Design the flexible gear that gives a hollow reducer its ratio of 100 and drives its output. Datum is the rear face of the output bearing ring; heights run toward the gear's open end.

- It is clamped at the datum against that ring, from 140 mm diameter outward, by a cover seat at −4.5 with a 170 mm recess. Twelve M6 bolts (15° + 30° steps) and six M5 (30° + 60° steps) pass on a 158 mm circle.
- A flexible ball bearing, 98.17 mm outside and 14.48 mm wide, is centred at +43.24. It pushes the wall out by 0.5 mm at two opposite places, at up to 4,000 rpm.
- The fixed gear has 202 teeth, module 0.5, tips 101.9 mm and roots 103.6 mm, from +32 to +52.
- A still ring of 104 mm bore surrounds it from +2.
- The shaft and its 85 mm bearing hub stand inside.
- Torque: 345 N m rated, 1,400 N m momentary.
- 1,500 a year, for endless bending.

Shaft and hub fill the middle, so the rim turns outward and is clamped like a hat's brim, 4.5 mm thick. For ratio 100 against 202 teeth it carries 200.

The wall must bend easily yet pass the torque. At 0.5 mm the barrel sees 345,000 / (2π × 49.3² × 0.5) = 45 MPa of shear. Under the teeth it is 1.09 mm, where the oval bends it by about 80 MPa at the open end. A 3 mm radius leads into the 0.5 mm diaphragm; I estimate 210 MPa there, still to be tested.

Quenched and tempered 42CrMo4 endures such reversals. The ring is turned with a thick wall, ground inside, hobbed, and only then ground thin on an arbor, so that it doesn't spring under the hob.

The barrel cones when the bearing lifts it. The teeth therefore thin toward the open end by 0.25° per flank, so that all 18 mm can bear. Their tips are lowered at both ends.

The part in CadQuery (millimetres):

```python
"""Flexspline. Round, as it is made. The bearing springs the wall out by 0.5 mm at the long axis, and in by as much at the short one.

z runs toward the open end; the brief's datum is at z = 13 (RING_Z).
"""

import math
import cadquery as cq

RIM_Z = 8.5  # rear cover's seat, on which the flexspline's rim lies
RING_Z = 13  # outer ring's rear face
EDGE = 0.5  # chamfer of edges and lead-ins
BREAK = 0.3  # chamfer of small edges
PILOT_PLAY = 0.008  # the rim is ground to a close fit in the cover's recess
BOLT = 6
OUTPUT_PCD, OUTPUT_BOLTS = 158, 12
CLEARANCE = {4: 4.5, 5: 5.5, 6: 6.6}
REAR_SCREW = 5
REAR_SCREWS = 6
FLEX_TEETH = 200
MODULE, SHIFT, PRESSURE_ANGLE = 0.5, 1.6, 20
FLEX_PITCH_D = MODULE * (FLEX_TEETH + 2 * SHIFT)  # 101.6, the 4.0 inches of size 40
FLEX_ROOT_D = FLEX_PITCH_D - 2.5 * MODULE
FLANK_TAPER = 0.25
REAR_TIP_D, FLEX_TIP_D, FRONT_TIP_D, CREST_Z = 102, 102.45, 102.2, 53
FLEX_BORE = 98.17  # the flexible bearing's outside
FLEX_WALL = 0.5  # barrel and diaphragm; the wave bends them by 210 MPa, where the ground steel endures 370
FLEX_BEND = 3  # inside radius from barrel to diaphragm
RIM_BORE = 140
RIM_FILLET = 2
FLEX_TOP = 64.5
TOOTH_WIDTH = 18
TOOTH_RAMP = 3
TEETH_Z = FLEX_TOP - TOOTH_WIDTH
BARREL_D, DIAPHRAGM_Z = FLEX_BORE + 2 * FLEX_WALL, RING_Z - FLEX_WALL
RING_D = 170
SPIGOT_D = 108


def spaced(count, start=0.0):
    return [start + 360 * k / count for k in range(count)]


def on_circle(pcd, angles):
    return [(pcd / 2 * math.cos(math.radians(a)), pcd / 2 * math.sin(math.radians(a))) for a in angles]


OUTPUT_HOLES = on_circle(OUTPUT_PCD, spaced(OUTPUT_BOLTS, 180 / OUTPUT_BOLTS))
REAR_SCREW_HOLES = on_circle(OUTPUT_PCD, spaced(REAR_SCREWS, 180 / REAR_SCREWS))


def C(size):
    """A chamfered corner of a section."""
    return cq.Sketch.chamfer, size


def R(size):
    """A rounded corner of a section."""
    return cq.Sketch.fillet, size


def section(*corners):
    """Half section of a turned piece through corners (diameter, z), each with its C() or R() if it has one."""
    points = [(d / 2, z) for d, z, *_ in corners]
    half = cq.Sketch().polygon(points + points[:1])
    for d, z, *edge in corners:
        for how, size in edge:
            corner = cq.selectors.NearestToPointSelector((d / 2, z, 0))
            half = how(half.reset().vertices(corner), size)
    return half.reset()


def toothed_outline(teeth, flank):
    """Corners round a wheel with a tooth on +x; flank: (diameter, the tooth's thickness there), from root to tip."""
    sides = [(d, -thickness) for d, thickness in flank] + flank[::-1]
    return [on_circle(d, [middle + math.degrees(thickness / d)])[0] for middle in spaced(teeth) for d, thickness in sides]


def flex_outline(z):
    """The flexspline's teeth at z; they are thickest at their rear end."""
    involute = lambda angle: math.tan(angle) - angle
    pressure, reference_d = math.radians(PRESSURE_ANGLE), MODULE * FLEX_TEETH
    thickness = MODULE * (math.pi / 2 + 2 * SHIFT * math.tan(pressure)) - 2 * abs(z - TEETH_Z) * math.tan(math.radians(FLANK_TAPER))
    return toothed_outline(FLEX_TEETH, [
        (d, d * (thickness / reference_d + involute(pressure) - involute(math.acos(reference_d * math.cos(pressure) / d))))
        for d in (FLEX_ROOT_D, FLEX_PITCH_D, FLEX_PITCH_D + 2 * MODULE)])


outside, run_out = RING_D - PILOT_PLAY, TEETH_Z - TOOTH_RAMP
profile = section(
    (outside, RIM_Z, C(EDGE)), (outside, RING_Z, C(BREAK)), (BARREL_D, RING_Z, R(FLEX_BEND)), (BARREL_D, run_out),
    (REAR_TIP_D, TEETH_Z), (FLEX_TIP_D, CREST_Z), (FRONT_TIP_D, FLEX_TOP, C(BREAK)), (FLEX_BORE, FLEX_TOP, C(EDGE)),
    (FLEX_BORE, DIAPHRAGM_Z, R(FLEX_BEND + FLEX_WALL)), (RIM_BORE, DIAPHRAGM_Z, R(RIM_FILLET)), (RIM_BORE, RIM_Z, C(BREAK)))

flexspline = (
    cq.Workplane("XZ")
    .placeSketch(profile)
    .revolve(360, (0, 0, 0), (0, 1, 0))
    .copyWorkplane(cq.Workplane("XY", origin=(0, 0, RING_Z)))
    .pushPoints(OUTPUT_HOLES)
    .hole(CLEARANCE[BOLT])
    .pushPoints(REAR_SCREW_HOLES)
    .hole(CLEARANCE[REAR_SCREW])
)

# what the hob takes
outlines = [
    cq.Wire.makePolygon([cq.Vector(x, y, z) for x, y in flex_outline(z)], close=True)
    for z in (run_out, TEETH_Z, FLEX_TOP)
]
toothed = cq.Workplane(obj=cq.Solid.makeLoft(outlines, True))
hobbed = (
    cq.Workplane("XY", origin=(0, 0, run_out))
    .circle(SPIGOT_D / 2)
    .extrude(FLEX_TOP - run_out)
    .cut(toothed)
)

result = flexspline.cut(hobbed)
```
